We need the piece that joins a propeller to the rotating bell of a small outrunner motor, 3,000 a year.

Datum: the bell's end face, on the motor's axis. The shaft, 3.16 mm in diameter, stands 2.2 mm out of that face. Round it are four M2 threads, 4 mm deep, on a 13 mm circle; their cap screws are 6 mm long with heads 3.8 mm across and 2 mm high. The bell is 28 mm across.

The propeller has a hub 8 mm thick and about 12 mm across with a 5.1 mm bore. It is held by an M5 washer, 1 mm thick, and an M5 lock nut, 6.2 mm high.

It spins at up to 13,300 rpm in the open air, passes 0.2 N m and takes 7 N of thrust toward the motor. It must run true, and users change propellers in the field.

Running true at 13,300 rpm calls for a stem and flange turned in one setting, so I turn the piece from 6061-T6 bar. A 3.2 mm bore, 3 mm deep, centres it on the shaft. It is cut from behind in a second setting, so its run-out must be checked.

The flange is 19 mm across and 5 mm thick. Counterbores 2.3 mm deep sink the M2 heads 0.3 mm below the face, so the propeller seats flat. That leaves 2.7 mm under each head and 3.3 mm of screw in the bell. These holes are drilled on a mill after turning.

The stem is 16 mm long: 8 for the hub, 1 for the washer, 6.2 for the nut and 0.8 beyond it. Its first 6 mm are plain and centre the hub; the rest is threaded M5.

Friction carries the torque. At a 4 mm mean radius and a coefficient of 0.2 it needs 250 N of clamping, only 18 MPa in the thread.

The model, in CadQuery:

```python
"""Propeller adapter."""

import math
import cadquery as cq

FLANGE, ADAPTER_PCD, COUNTERBORE, CLEAR_M2 = (19, 5), 13, (4.2, 2.3), 2.4
STEM = (5, 16)
PILOT_BORE = (3.2, 3)
FLANGE_EDGE, STEM_EDGE = 0.3, 0.6


def polar(radius, degrees):
    return radius * math.cos(math.radians(degrees)), radius * math.sin(math.radians(degrees))


ADAPTER_SCREWS = [polar(ADAPTER_PCD / 2, a) for a in range(0, 360, 90)]

# Centred on the motor's shaft, screwed to its bell; M5 stem
stem = (
    cq.Workplane("XY")
    .circle(STEM[0] / 2)
    .extrude(FLANGE[1] + STEM[1])
    .faces(">Z")
    .chamfer(STEM_EDGE)
)
adapter = (
    cq.Workplane("XY")
    .circle(FLANGE[0] / 2)
    .extrude(FLANGE[1])
    .edges("%CIRCLE")
    .chamfer(FLANGE_EDGE)
    .union(stem)
    .copyWorkplane(cq.Workplane("XY"))
    .circle(PILOT_BORE[0] / 2)
    .cutBlind(PILOT_BORE[1])
    .copyWorkplane(cq.Workplane("XY", origin=(0, 0, FLANGE[1])))
    .pushPoints(ADAPTER_SCREWS)
    .cboreHole(CLEAR_M2, COUNTERBORE[0], COUNTERBORE[1])
)

result = adapter
```
